This gear drives the hollow reducer in a welding robot's base. The reducer behind it is 32.54 to 1, and the arm reaches 1445 mm.
- Mating pinion: 20 teeth, module 2, 20 degree pressure angle, 88 mm away, with its teeth cut 0.1 mm thin.
- Seat: the reducer's input hub, with a 70 mm spigot 6 mm high and six M5 threads on a 86 mm circle.
- Room: 156 mm across and 15 mm high above the seat, screw heads included.
- Pinion torque 8.5 N m at peak; this gear runs at up to 1300 rpm in grease.
- Play from this pair: 0.15 mm at most at the arm's full reach.
- Teeth can't be ground after hardening.

Centres of 88 mm at module 2 make 88 teeth in all, so this gear has 68 and is 140 mm over the tips. I make it 12 mm wide, which leaves 3 mm of the 15 mm room free. The peak tooth force is 8.5 / 0.020 = 425 N, or about 40 MPa at the root, so wear decides the material: 16MnCr5, hobbed and then case hardened.

Hardening warps the ring and nobody grinds the flanks afterwards. I still cut these teeth to full thickness and leave the play to the pinion. Its 0.1 mm lets the gears stand 0.1 / (2 × tan 20°) = 0.14 mm too close before they bind. At the arm's end it costs 0.1 / 68 / 32.54 × 1445 = 0.07 mm at true centres. Warp can also hold the gears apart, and the limit allows 0.23 mm at the teeth, so they may stand 0.13 / (2 × tan 20°) = 0.18 mm too far apart. With these teeth 0.1 mm thin too, the play would be 0.13 mm at true centres, and 0.04 mm too far apart would use up the limit.

The bore and seat can be ground, so the 70 H7 bore centres the gear on the spigot. The six screw heads are sunk 5.5 mm and stay below the top face.

The model, in build123d:

```python
"""J1 centre gear."""

import math
from typing import NamedTuple
from build123d import *

LEAD_IN = 0.5  # chamfer of every seat and spigot
CLEAR = {3: 3.4, 4: 4.5, 5: 5.5, 6: 6.6, 8: 9, 10: 11, 12: 13.5, 16: 18}
SINK = {3: 6.5, 4: 8, 5: 10, 6: 11, 8: 15, 10: 17.5, 12: 20, 16: 28}
UP = (0, 0, 1)
DOWN = (0, 0, -1)
J1_HUB = 70
J1_HUB_PCD = 86
J1_MODULE = 2
J1_GEAR_TEETH = 68
J1_GEAR_WIDTH = 12


class Holes(NamedTuple):
    """Holes down from their places. pitch: tapped, depth being the thread's; sink: (diameter, height) of a counterbore that stands on the place."""
    places: list
    d: float
    depth: float
    pitch: float = 0
    through: bool = True
    sink: tuple = ()
    reamed: bool = False


class Seat(NamedTuple):
    """A stepped bore down from its place: (diameter, depth), and a third item for a step that fits and has a lead-in."""
    place: Location
    steps: list
    above: float = 6


class Flat(NamedTuple):
    """A face milled at its place, inside an outline."""
    place: Location
    outline: Sketch
    above: float = 6


def frame(at, way):
    return Plane(at, x_dir=(0, 1, 0) if abs(way[0]) == 1 else (1, 0, 0), z_dir=way).location


def polar(radius, angle):
    return radius * math.cos(math.radians(angle)), radius * math.sin(math.radians(angle))


def ring(at, way, pcd, angles):
    """Places on a bolt circle: at the given angles, or a number of them straddling the axes."""
    angles = [(k + 0.5) * 360 / angles for k in range(angles)] if isinstance(angles, int) else angles
    return [frame(at, way) * Pos(*polar(pcd / 2, a)) for a in angles]


def clear(places, screw, depth, sunk=0):
    return Holes(places, CLEAR[screw], depth, sink=(SINK[screw], sunk) if sunk else ())


def outline(*points):
    """A polygon; a third number rounds that corner."""
    if sum(a[0] * b[1] - a[1] * b[0] for a, b in zip(points, points[1:] + points[:1])) < 0:
        points = points[::-1]
    with BuildSketch() as shape:
        Polygon(*[p[:2] for p in points], align=None)
        for x, y, radius in [p for p in points if len(p) > 2]:
            fillet(shape.vertices().sort_by_distance((x, y, 0))[0], radius)
    return shape.sketch


def prism(shape, axis, start, end):
    """A shape drawn in the two other coordinates, run along "x", "y" or "z"."""
    plane = {"x": Plane.YZ.offset(min(start, end)), "y": Plane.XZ.offset(-max(start, end)), "z": Plane.XY.offset(min(start, end))}[axis]
    with BuildPart() as solid:
        extrude(plane * shape, amount=abs(end - start))
    return solid.part


def lathe(*profile):
    """A body of revolution about z from (diameter, z); a third number chamfers that corner."""
    points = []
    for before, (d, z, *size), after in zip(profile[-1:] + profile[:-1], profile, profile[1:] + profile[:1]):
        here = Vector(d / 2, z)
        near = [here + (Vector(p[0] / 2, p[1]) - here).normalized() * size[0] for p in (before, after)] if size else [here]
        points += [(p.X, p.Y) for p in near]
    with BuildPart() as solid:
        revolve(Plane.XZ * outline(*points), Axis.Z)
    return solid.part


def tap_drill(holes):
    """Diameter and full depth of the drill under a thread."""
    return round(holes.d - holes.pitch + 0.01, 1), holes.depth + (0 if holes.through else 2 * holes.pitch)


def swarf(cut):
    """The solids that one machined feature takes away."""
    if isinstance(cut, Flat):
        return [cut.place * prism(cut.outline, "z", 0, cut.above)]
    if isinstance(cut, Seat):
        profile, top = [(0, cut.above)], 0
        for d, depth, *fits in cut.steps:
            wide = d + 2 * LEAD_IN * bool(fits)
            profile += [(wide, -top if top else cut.above)] + ([(wide, 0)] if fits and not top else [])
            profile += ([(d, -top - LEAD_IN)] if fits else []) + [(d, -depth)]
            top = depth
        return [cut.place * lathe(*profile, (0, -top))]
    profile = [(0, cut.sink[1]), (cut.sink[0], cut.sink[1]), (cut.sink[0], 0), (cut.d, 0)] if cut.sink else [(0, 1), (cut.d, 1)]
    if cut.through:
        profile += [(cut.d, -cut.depth - 0.5), (0, -cut.depth - 0.5)]
    elif cut.pitch:
        drill, deep = tap_drill(cut)
        profile += [(cut.d, -cut.depth), (drill, -cut.depth), (drill, -deep), (0, -deep - 0.3 * drill)]
    else:
        profile += [(cut.d, -cut.depth), (0, -cut.depth - 0.3 * cut.d)]
    hole = lathe(*profile)
    return [place * hole for place in cut.places]


def machine(*cuts):
    """Takes faces, seats and holes out of the part that is being built."""
    for cut in cuts:
        add(swarf(cut), mode=Mode.SUBTRACT)


def flank(module, teeth, backlash, radius):
    """Half the angle that an involute tooth (20 degrees) spans at a radius."""
    involute = lambda a: math.tan(a) - a
    pitch, pressure = module * teeth / 2, math.radians(20)
    at = math.acos(min(pitch * math.cos(pressure) / radius, 1))
    return math.degrees((math.pi * module / 2 - backlash) / (2 * pitch) + involute(pressure) - involute(at))


def spur(module, teeth, backlash):
    """Outline of a spur gear with a tooth on +x."""
    pitch, step = module * teeth / 2, 360 / teeth
    root, tip = pitch - 1.25 * module, pitch + module
    radii = root + 0.35 * module, pitch, tip
    half = [flank(module, teeth, backlash, r) for r in radii]
    edges = []
    for k in range(teeth):
        rising = [polar(r, k * step - h) for r, h in zip(radii, half)]
        falling = [polar(r, k * step + h) for r, h in zip(radii, half)][::-1]
        edges += [Edge.make_three_point_arc(*rising), Edge.make_line(rising[-1], falling[0]), Edge.make_three_point_arc(*falling),
                  Edge.make_three_point_arc(falling[-1], polar(root, (k + 0.5) * step), polar(radii[0], (k + 1) * step - half[0]))]
    return Face(Wire(edges))


J1_GEAR_HOLES = clear(ring((0, 0, J1_GEAR_WIDTH - 5.5), UP, J1_HUB_PCD, 6), 5, J1_GEAR_WIDTH - 5.5, sunk=6)
J1_BACKLASH = 0  # off these teeth; the pinion's are cut 0.1 thin, and that is all the play the pair gets

with BuildPart() as gear:
    extrude(spur(J1_MODULE, J1_GEAR_TEETH, J1_BACKLASH), amount=J1_GEAR_WIDTH)
    machine(Seat(frame((0, 0, 0), DOWN), [(J1_HUB, J1_GEAR_WIDTH + 1, "H7")]), J1_GEAR_HOLES)

result = gear.part
```
